A scooter's parking leg is held up or down by a spring that presses a sliding piece against a shaped edge on the leg's mount. That sliding piece is yours.

Measure along the leg from its pivot. The edge touches your part at 8.6 mm when the leg is stowed, and pushes it outward about 3 mm as the leg swings over a rounded hump. The edge bears on both sides of the leg, out to about 7 mm from its centre line.

The leg is a 9 x 5 mm bar with rounded corners, 9.3 mm across them, powder coated. A collar on it at 27.5 mm carries the spring's far end. The spring is 14 mm outside, of 1.3 mm wire; it wants 16.4 mm of fitted length and then gives 30 N, rising to about 40 N on the hump.

The piece must slide without jamming, ungreased, in mud and rain, for 50,000 scooters a year.

Acetal slides on a painted bar without grease and hardly swells when wet, so this is a small acetal moulding, round so that it works at any angle round the bar.

A flange 14.5 mm across and 2.5 mm thick meets the edge and carries the spring. With the edge at 8.6 mm, that thickness leaves the spring its 16.4 mm.

The hump pushes on one side first, and a flat washer would tilt and bite the leg. So a sleeve runs on from the flange, to 8 mm in all, and guides the piece along the bar. Its bore, 9.8 mm at the flange and 9.72 mm at the end, clears the bare bar's corners by 0.42 mm. Outside it is 11.2 mm, which fits in the spring's 11.4 mm bore and centres it. That leaves a wall of 0.74 mm, enough for a sleeve that only guides.

The bore is this wide because of the paint: powder coat is 0.06 to 0.1 mm thick and adds 0.12 to 0.2 mm across the corners, so a bore only 0.12 mm over the bare bar would bind. Over the thickest coat, about 0.2 mm is left for mud and tolerances.

CAD program (OpenSCAD, mm):

```openscad
// Stand washer. Its sleeve keeps it from cocking on the leg.
//
// z runs outward along the leg from the flange's face, which lies 8.6 mm from the pivot when the leg is stowed.

$fn = 96;

WASHER_T = 2.5;
WASHER_D = 14.5;
WASHER_BORE = 9.8; // clears the leg's 9.3 mm corners and up to 0.1 mm of powder coat a side
GUIDE_D = 11.2;
GUIDE_L = 8;

bore = WASHER_BORE / 2;
guide = GUIDE_D / 2;
rim = WASHER_D / 2;

rotate_extrude()
    polygon([
        [bore, 0],
        [rim, 0],
        [rim, WASHER_T],
        [guide + 0.05, WASHER_T],
        [guide, GUIDE_L],
        [bore - 0.04, GUIDE_L],
    ]);
```
